- A rail crosses each end of a 10.4 kg plug-in unit, bears on the busway duct, centres the unit and carries two clamps. Both ends take the same piece: 4,000 a year.
- Datum: x from the centreline, y back from the unit's front, z outward from the box's end.
- Box: x ±141, rear y 180; screws at x ±71 and ±85, y 165.
- Duct: 178 wide, face at y 196. Centre it within 1 mm a side over the last 15 mm of push.
- Clamps: M6 screws at z 16, sliding from x ±107 to ±122. Clamp plates lie from y 196 back, with 3.8 mm slots at z 26.9, and must not turn.
- Each screw pulls 2.8 / (0.2 x 0.006) = 2,330 N. The duct returns 1,510 N at x 89, the clamp's tail 820 N at x 135 to 140, both at y 196.
- A bracket's M4 screw needs a nut at x -88, y 190.
- Indoors.

The clamp forces are some twenty times the unit's weight, so they should close within the rail and stay out of the thin box. The profile is a Z: a foot on the box, a web that the clamp screws pull on, and a shelf whose edge meets the duct at y 196. At each end the foot runs back as a toe to the same y 196, under the clamp's tail. The screw thus pulls between two supports, one above it and one below, and twists the rail only a little.

Two ears reach 20 mm past the duct's face. Their inner edges stand at x ±89.75, which leaves 0.75 mm a side, and their tips taper by 4 mm to find the duct. The ears' heads spread outward to x ±112. They pass through the clamps' slots and still fill them when a clamp is slid out 15 mm, so it cannot turn.

The rail is S235 of 2.28 mm, laser-cut, bent and zinc plated. A 5.4 mm hole takes the clinched bracket nut.

The part in OpenSCAD (millimetres):

```openscad
// Guide rail. Its ears straddle the duct, and their heads pass through the clamps, which keeps these from turning.
// A clamp screw pulls between the duct on the rail's edge and the clamp's tail on its toe, and so twists it only a little.

$fn = 96;
EPS = 0.01;

PLATE = 2.28;
PLAY = 0.2;
CLEAR_4 = 4.5;
CLINCH_4 = 5.4;  // self-clinching nut: shank
WIDTH = 282;
DEPTH = 180;
DUCT_HALF = 89;
RAIL_LENGTH = 266;
RAIL_HEIGHT = 28;
RAIL_FRONT = 157;
RAIL_BACK = 196;
RAIL_SCREWS = [for (x = [-85, -71, 71, 85]) [x, 165]];
EAR_X = DUCT_HALF + 0.75;  // the rails' ears centre the unit on the duct
EAR_REACH = 20;
TOE_X = [RAIL_LENGTH / 2 + PLATE, WIDTH / 2];  // the foot's ends run on rearward, under the clamps' tails
CLAMP_X = 107;
CLAMP_Z = 16;
CLAMP_SLIDE = 15;
SHELF_SCREW = [-88, 190];

function unit(v) = v / norm(v);

// The arc of radius r that rounds corner p between its neighbours a and b.
function arc(a, p, b, r) =
    let (
        u = unit(a - p),
        v = unit(b - p),
        half = acos(u * v) / 2,
        inward = unit(u + v),
        centre = p + inward * r / sin(half),
        middle = atan2(-inward.y, -inward.x),
        sweep = (cross(u, v) < 0 ? 1 : -1) * (180 - 2 * half),
        steps = ceil($fn * abs(sweep) / 360)
    )
    [for (i = [0:steps])
        let (angle = middle + sweep * (i / steps - 0.5))
        centre + r * [cos(angle), sin(angle)]];

// A closed outline; a corner is [x, y], or [x, y, radius].
module outline(corners) {
    n = len(corners);
    points = [for (c = corners) [c[0], c[1]]];
    polygon([for (i = [0:n - 1])
        each len(corners[i]) == 3
            ? arc(points[(i + n - 1) % n], points[i], points[(i + 1) % n], corners[i][2])
            : [points[i]]]);
}

module both_ends() {
    for (side = [0, 1]) mirror([side, 0, 0]) children();
}

tip = RAIL_BACK + EAR_REACH;
stem = CLAMP_X - 6.5;
ear = [
    [EAR_X, RAIL_BACK - EPS],
    [stem, RAIL_BACK - EPS],
    [stem, tip - 9, 1],
    [CLAMP_X + 5, tip - 9, 2],
    [CLAMP_X + 5, tip, 2],
    [EAR_X + 4, tip, 2],
    [EAR_X, tip - 5, 4]
];

end = RAIL_LENGTH / 2;
relief = DEPTH - 2.5 * PLATE;
inner = TOE_X[0];
outer = TOE_X[1];
toe = [
    [end - EPS, RAIL_FRONT],
    [outer, RAIL_FRONT, 2],
    [outer, RAIL_BACK],
    [inner, RAIL_BACK],
    [inner, relief, 1],
    [end - EPS, relief]
];

// The bent sheet in section: foot, web and top flange.
section = [
    [RAIL_FRONT, 0],
    [DEPTH, 0, 2 * PLATE],
    [DEPTH, RAIL_HEIGHT - PLATE, PLATE],
    [RAIL_BACK, RAIL_HEIGHT - PLATE],
    [RAIL_BACK, RAIL_HEIGHT],
    [DEPTH - PLATE, RAIL_HEIGHT, 2 * PLATE],
    [DEPTH - PLATE, PLATE, PLATE],
    [RAIL_FRONT, PLATE]
];

module hole(position, diameter) {
    translate([position.x, position.y, -EPS])
        cylinder(d = diameter, h = RAIL_HEIGHT + 2 * EPS);
}

module clamp_slot() {
    hull()
        for (slide = [0, CLAMP_SLIDE])
            translate([CLAMP_X + slide, DEPTH + EPS, CLAMP_Z])
                rotate([90, 0, 0])
                    cylinder(d = 6 + PLAY, h = PLATE + 2 * EPS);
}

module rail() {
    difference() {
        union() {
            rotate([90, 0, 90])
                linear_extrude(height = RAIL_LENGTH, center = true)
                    outline(section);
            both_ends() {
                translate([0, 0, RAIL_HEIGHT - PLATE])
                    linear_extrude(height = PLATE)
                        outline(ear);
                linear_extrude(height = PLATE)
                    outline(toe);
            }
        }
        for (screw = RAIL_SCREWS) hole(screw, CLEAR_4);
        hole(SHELF_SCREW, CLINCH_4);
        both_ends() clamp_slot();
    }
}

rail();
```
